Behind an air grille in the rear cover of a mains-powered incubator, a guard must stop wires and probes that are pushed straight in, without choking the grille's 1,470 mm² of open holes. The holes fill a field 101 mm wide and 26 mm high; measured from its centre, two 2.9 mm screws come through the cover from outside, 122 mm apart, with their midpoint 1.5 mm higher and 3.5 mm toward the cabinet's left. Hoses run 23 mm inside the cover's inner face, a rigid probe may press with 10 N, and 1,000 guards are needed a year.

Air has to turn round the guard while a straight probe meets metal. A plate held off the grille does both, and one strip of sheet can form plate, legs and feet. I use 1.2 mm DC01 steel, laser-cut, folded to a hat section and powder coated.

The plate stands 12 mm behind the cover and is open above and below. With 106 mm between its legs the air has 2 x 106 x 12 = 2,540 mm², more than the grille itself. The whole guard is 13.2 mm deep, so about 10 mm remains to the hoses.

Its height of 36 mm overlaps the field by at least 3.5 mm above and below. A 10 N push in the middle gives 10 x 106/4 = 265 N mm on a section of 36 x 1.2²/6 = 8.6 mm³, or 31 MPa, far below yield.

The feet have 2.3 mm holes, in which the screws cut their own thread, so no nut is needed inside.

The model, in build123d:

```python
"""Baffle. The origin is midway between the two screws, on the cover's inner face: 1.5 above the centre of the grille's field
and 3.5 toward the cabinet's left. x points to the cabinet's right, y out through the cover and z up."""

from itertools import pairwise
from build123d import *

THIN = 1.2
BAFFLE_PITCH = 122
UP = (0, 0, 0)
AFT = (-90, 0, 180)
LEFT = (0, -90, 0)
RIGHT = (0, 90, 0)
STAND = (Align.CENTER, Align.CENTER, Align.MIN)


def at(x, y, z, turn=UP):
    return Location((x, y, z), turn)


def pair(x, y, z, turn=UP):
    return [at(-x, y, z, LEFT if turn == RIGHT else turn), at(x, y, z, turn)]


def along(places, z, turn=UP):
    return [place * at(0, 0, z, turn) for place in places]


def rod(d, z0, z1, places=(Location(),), mode=Mode.ADD):
    with Locations(*along(places, z0)):
        Cylinder(d / 2, z1 - z0, align=STAND, mode=mode)


def holes(places, d, reach=6):
    rod(d, -reach, reach, places, Mode.SUBTRACT)


def fold(axis, points, t, start, end, r=None):
    """Sheet with square bends, from start to end along axis. The points follow one face, with the metal on their left."""
    plane, way = {"x": (Plane.YZ, (1, 0, 0)), "y": (Plane.XZ, (0, 1, 0)), "z": (Plane.XY, (0, 0, 1))}[axis]
    face, r = [Vector(p) for p in points], r or t
    left = [Vector(a.Y - b.Y, b.X - a.X).normalized() * t for a, b in pairwise(face)]
    back = [p + a + b for p, a, b in zip(face, [Vector(), *left], [*left, Vector()])]
    with BuildSketch(plane) as section:
        Polygon(*face, *back[::-1], align=None)
        for p, q, (a, b) in zip(face[1:], back[1:], pairwise(left)):
            for corner, radius in zip((q, p) if a.cross(b).Z > 0 else (p, q), (r, r + t)):
                fillet(section.vertices().sort_by_distance(corner)[0], radius)
    extrude(Pos(Vector(way) * start) * section.sketch, end - start, dir=way)


x = BAFFLE_PITCH / 2
with BuildPart() as baffle:
    fold("z", [(x + 7, 0), (x - 8, 0), (x - 8, -12), (8 - x, -12), (8 - x, 0), (-x - 7, 0)], THIN, -18, 18)
    holes(pair(x, 0, 0, AFT), 2.3)

result = baffle.part
```
